Before its six screws are tightened, a large propeller has to be centred on a lift motor, and this pin does it. With zero at the motor's propeller face, the shaft below has a 14 mm seat from -10 to -0.2 mm; the propeller's 12 mm bore runs from 0 to 25 mm, and a clamp plate with the same bore follows up to 30 mm. The screws carry torque and lift, the pin may not work loose at 3,640 rpm in rain, owners change propellers in the field, and 500 pins are made a year.

The pin only locates, so mass and corrosion matter more than strength. I turn it from 7075-T6 and anodise it thinly and undyed, 8 µm, so the fit hardly changes.

Both diameters are cut in one chucking, which keeps propeller and shaft on one axis. Each is 0.05 under its hole: 13.95 in the shaft and 11.95 in the propeller. That slides by hand and lets the propeller sit at most 0.05 off centre, adding both fits.

The step between the diameters lies 0.2 below the propeller face. The propeller's 12 mm bore can't pass over the 13.95 part, so the mounted propeller holds the pin in without thread or glue, and the step never lifts the propeller off its seat.

The pin is 40 long and ends flush with the clamp plate, so it centres the plate as well. A 1 mm chamfer at the top helps when a heavy propeller is lowered on.

The model, in build123d:

```python
"""Locating pin, drawn where it sits in the motor: z = 0 is the motor's mounting face, and the propeller face, the brief's zero, is at z = 66."""

from build123d import *

MOTOR_L = 66
LEAD_IN = 0.5
FLANGE_TOP = 65.8
PIN_SEAT_D, PIN_SEAT_Z, PIN_HOLE, PIN_PLAY = 14, 56, 12, 0.05
PROP_HUB_H = 25
PLATE_T = 5
PLATE_Z = MOTOR_L + PROP_HUB_H
PLATE_TOP = PLATE_Z + PLATE_T


def half_section(*corners):
    """Half of a turned section. A corner is (diameter, z), with a chamfer as third value, or a radius if that is negative."""
    with BuildSketch() as section:
        Polygon(*[(d / 2, z) for d, z, *_ in corners], align=None)
        for d, z, size in (corner for corner in corners if len(corner) == 3):
            corner = section.vertices().sort_by_distance((d / 2, z))[0]
            chamfer(corner, size) if size > 0 else fillet(corner, -size)
    return Plane.XZ * section.sketch


PIN_SECTION = [(0, PLATE_TOP), (PIN_HOLE - PIN_PLAY, PLATE_TOP, 2 * LEAD_IN), (PIN_HOLE - PIN_PLAY, FLANGE_TOP),
               (PIN_SEAT_D - PIN_PLAY, FLANGE_TOP), (PIN_SEAT_D - PIN_PLAY, PIN_SEAT_Z, LEAD_IN), (0, PIN_SEAT_Z)]

with BuildPart() as pin:
    revolve(half_section(*PIN_SECTION), Axis.Z)

result = pin.part
```
